It closes the rear of a motor over its encoder, to IP65. Datum: the housing's rear face and the shaft axis.
- Housing: 54 mm square, with 10 mm corner notches (R5) that stay open for a screw key. A ring Ø35.2 × 1.5 stands on it. M2 threads, 5.5 deep, at (8.7, 24.8), (24.8, −8.7) and (−8.7, −24.8); screws are 8 long with 0.5 washers.
- Sealant 0.2 thick lies under the cover.
- Inside: board Ø33 up to 10.7, its socket up to 15, loose wires up to 18.5.
- The plug, 8.75 × 3 plus a key, goes in from −x, centred at 12.85, after the cover is on.
- That opening is then shut by a plate 33.2 × 18.6 with four M2.5 screws at (±14.2, ±6.3) from its centre. The plate traps a lead bush whose collar is 21.8 × 14.8 × 1.4.
- Height at most 26. 20,000 a year.

Sealing faces, a domed room and threads in one piece suit an A380 die casting. The sole, the pilot bore, the side flat and the window are milled afterwards.

The 2.8 mm base follows the notched square. An 8 mm screw then has 8 − 2.8 − 0.5 − 0.2 = 4.5 mm in its thread. A bore of Ø35.3 centres the cover on the housing's ring. The rim of the base stays as cast, and if it stood upright it would drag in the die. It therefore has the cap's 1.1°, leaning in from the sole upward, which takes 0.05 mm a side off its top.

The cap is Ø37 at its roof. Its inside starts at Ø34.5 and narrows by 2.1° a side for the core, which leaves about 0.35 mm round the board. The roof is 2 mm thick, and the whole part 21.8 mm high.

Toward −x the cap runs out into a neck with a flat 22.8 mm from the axis. The neck is 33.1 mm wide at its roof: with the plate's 33.2 its foot would stand 0.02 mm a side out over the leaning rim. Its side walls are nearly 6 mm thick and take the four M2.5 threads. Between them a 19 × 12 mm window lets the plug through. A rebate of 22 × 15 × 1.4 mm round it holds the bush's collar, which can then neither turn nor fall inward.

CAD program (FreeCAD, mm):

```python
"""Encoder cover. Its sole lies at z = 0, which is 0.2 above the housing's rear face, and its roof points to +z."""

import math
import FreeCAD as App
import Part
from FreeCAD import Vector

SQUARE, FLAT, NOTCH_R, CORNER_R = 54, 34, 5, 2
M2_CLEAR = 2.4
STOCK = 0.4
LEAD_IN, TAP_RUNOUT = 0.3, 1.2
Z_HOUSING = 36
HOUSING_L = 37
Z_REAR = Z_HOUSING + HOUSING_L
RING_OD = 35.2
RING_H = 1.5
SEALANT = 0.2
Z_COVER = Z_REAR + SEALANT
COVER_BASE, COVER_H = 2.8, 21.8
CAP_D, NECK_W, CAP_FLAT, CAP_BLEND, CAP_EDGE, CAP_ROOT, CAP_DRAFT = 37, 33.1, -22.8, 6, 0.8, 2, 1.1  # the neck's foot stays inside the leaning rim of the base
CAP_INSIDE_D, NECK_INSIDE_W, NECK_INSIDE_X, CAP_ROOF, CAP_INSIDE_DRAFT = 34.5, 22.8, -20.2, 2, 2.1
COVER_SCREWS = [(8.7, 24.8), (24.8, -8.7), (-8.7, -24.8)]
COVER_PILOT_D, COVER_PILOT_L = RING_OD + 0.1, RING_H + 0.1
PLATE_H = 18.6
PLATE_SCREWS = [(x, y) for x in (-14.2, 14.2) for y in (-6.3, 6.3)]
PLATE_THREAD_L = 5
Z_PLATE = Z_COVER + COVER_H - PLATE_H / 2
WINDOW, WINDOW_R, WINDOW_DEPTH, REBATE, REBATE_DEPTH = (19, 12), 3.5, 4.2, 1.5, 1.4  # the encoder's plug goes in through it


def tan(degrees):
    return math.tan(math.radians(degrees))


def side_plane(x, z):
    """A face of the motor that looks toward -x: its x runs along the motor's y."""
    turn = App.Rotation(Vector(0, 1, 0), Vector(0, 0, -1), Vector(-1, 0, 0), "ZXY")
    return App.Placement(Vector(x, 0, z), turn)


def line(a, b):
    return Part.LineSegment(a, b).toShape()


def arc(a, b, c):
    return Part.Arc(a, b, c).toShape()


def rounded(corners):
    """A closed wire with right-angled corners, each given as (x, y, radius)."""
    points = [Vector(x, y, 0) for x, y, r in corners]
    arcs = []
    for i, (x, y, r) in enumerate(corners):
        p = points[i]
        back = (points[i - 1] - p).normalize()
        ahead = (points[(i + 1) % len(points)] - p).normalize()
        middle = p + (back + ahead) * (r * (1 - math.sqrt(0.5)))
        arcs.append((p + back * r, middle, p + ahead * r))
    edges = []
    for i, (start, middle, end) in enumerate(arcs):
        edges.append(arc(start, middle, end))
        edges.append(line(end, arcs[(i + 1) % len(arcs)][0]))
    return Part.Wire(edges)


def body_outline(inset=0.0):
    """The square with its four notches, which let a key reach the mounting screws."""
    a, b = SQUARE / 2 - inset, FLAT / 2 - inset
    c, n = CORNER_R - inset, NOTCH_R + inset
    return rounded([
        (a, -b, c), (a, b, c), (b, b, n),
        (b, a, c), (-b, a, c), (-b, b, n),
        (-a, b, c), (-a, -b, c), (-b, -b, n),
        (-b, -a, c), (b, -a, c), (b, -b, n),
    ])


def cap_outline(radius, left, half, blend, corner=0.0):
    """A circle with a neck toward -x, blended into each other."""
    def flip(p):
        return Vector(p.x, -p.y, 0)

    y = half + blend
    centre = Vector(-math.sqrt((radius + blend) ** 2 - y ** 2), y, 0)
    inward = centre * (-1 / (radius + blend))
    on_circle = inward * -radius
    on_blend = centre + (inward + Vector(0, -1, 0)).normalize() * blend
    on_neck = Vector(centre.x, half, 0)
    short = corner * (1 - math.sqrt(0.5))
    a = Vector(left + corner, half, 0)
    m = Vector(left + short, half - short, 0)
    b = Vector(left, half - corner, 0)

    edges = [arc(flip(on_circle), Vector(radius, 0, 0), on_circle), arc(on_circle, on_blend, on_neck), line(on_neck, a)]
    if corner:
        edges.append(arc(a, m, b))
    edges.append(line(b, flip(b)))
    if corner:
        edges.append(arc(flip(b), flip(m), flip(a)))
    edges += [line(flip(a), flip(on_neck)), arc(flip(on_neck), flip(on_blend), flip(on_circle))]
    return Part.Wire(edges)


def turned(profile):
    """A solid of revolution from (diameter, z) corners."""
    points = [Vector(d / 2, 0, z) for d, z in profile]
    face = Part.Face(Part.makePolygon(points + points[:1]))
    return face.revolve(Vector(0, 0, 0), Vector(0, 0, 1), 360)


def tap_drill(d):
    return {1.6: 1.25, 2: 1.6, 2.5: 2.05}[d]


def tapped(d, thread):
    """The room of a blind tapped hole that runs down from z = 0."""
    core, depth = tap_drill(d), thread + TAP_RUNOUT
    return turned([(0, 0), (d, 0), (d, -thread), (core, -thread), (core, -depth), (0, -depth - core / 2 / tan(59))])


def edges_at(shape, z):
    return [e for e in shape.Edges if abs(e.BoundBox.ZMin - z) < 1e-3 and abs(e.BoundBox.ZMax - z) < 1e-3]


def cover_casting():
    spread = (COVER_H - COVER_BASE) * tan(CAP_DRAFT)
    side = SQUARE + 4
    base = Part.makeBox(side, side, COVER_BASE + STOCK, Vector(-side / 2, -side / 2, -STOCK))
    sections = []
    for z, lean in ((COVER_BASE, spread), (COVER_H, 0)):
        outline = cap_outline(CAP_D / 2 + lean, CAP_FLAT - STOCK - lean, NECK_W / 2 + lean, CAP_BLEND + spread - lean)
        sections.append(outline.translated(Vector(0, 0, z)))
    cap = Part.makeLoft(sections, True, True)
    cap = cap.cut(Part.makeBox(10, SQUARE, COVER_H + 1, Vector(CAP_FLAT - 10, -SQUARE / 2, 0)))
    body = base.fuse(cap)

    def curved(e):
        c = e.CenterOfMass
        return CAP_FLAT + 1 < c.x < SQUARE / 2 and abs(c.y) < SQUARE / 2

    body = body.makeFillet(CAP_EDGE, [e for e in edges_at(body, COVER_H) if curved(e)])
    body = body.makeFillet(CAP_ROOT, [e for e in edges_at(body, COVER_BASE) if curved(e)])

    # The rim of the base stays as cast, and leans in from the sole like the cap.
    rim = [body_outline(z * tan(CAP_DRAFT)).translated(Vector(0, 0, z)) for z in (-STOCK, COVER_H + 1)]
    body = body.common(Part.makeLoft(rim, True, True))

    inside = []
    for z in (-STOCK, COVER_H - CAP_ROOF):
        lean = (z + STOCK) * tan(CAP_INSIDE_DRAFT)
        outline = cap_outline(CAP_INSIDE_D / 2 - lean, NECK_INSIDE_X + lean, NECK_INSIDE_W / 2 - lean, 2.5, 2.5)
        inside.append(outline.translated(Vector(0, 0, z)))
    room = Part.makeLoft(inside, True, True)
    room = room.makeFillet(1, edges_at(room, COVER_H - CAP_ROOF))
    return body.cut(room)


def window_outline(more=0.0):
    x, y, r = WINDOW[0] / 2 + more, WINDOW[1] / 2 + more, WINDOW_R + more
    return rounded([(x, -y, r), (x, y, r), (-x, y, r), (-x, -y, r)])


flat = side_plane(CAP_FLAT, Z_PLATE - Z_COVER)
part = cover_casting()
part = part.cut(Part.makeBox(SQUARE + 2, SQUARE + 2, 2, Vector(-SQUARE / 2 - 1, -SQUARE / 2 - 1, -2)))
part = part.cut(turned([(0, 0), (COVER_PILOT_D + 2 * LEAD_IN, 0), (COVER_PILOT_D, LEAD_IN), (COVER_PILOT_D, COVER_PILOT_L), (0, COVER_PILOT_L)]))
for x, y in COVER_SCREWS:
    part = part.cut(Part.makeCylinder(M2_CLEAR / 2, COVER_H, Vector(x, y, -1)))
for more, depth in ((0, WINDOW_DEPTH), (REBATE, REBATE_DEPTH)):
    opening = Part.Face(window_outline(more)).extrude(Vector(0, 0, -depth))
    part = part.cut(opening.transformed(flat.toMatrix()))
for x, y in PLATE_SCREWS:
    hole = tapped(2.5, PLATE_THREAD_L).translated(Vector(x, y, 0))
    part = part.cut(hole.transformed(flat.toMatrix()))

result = part
Part.show(result)
```
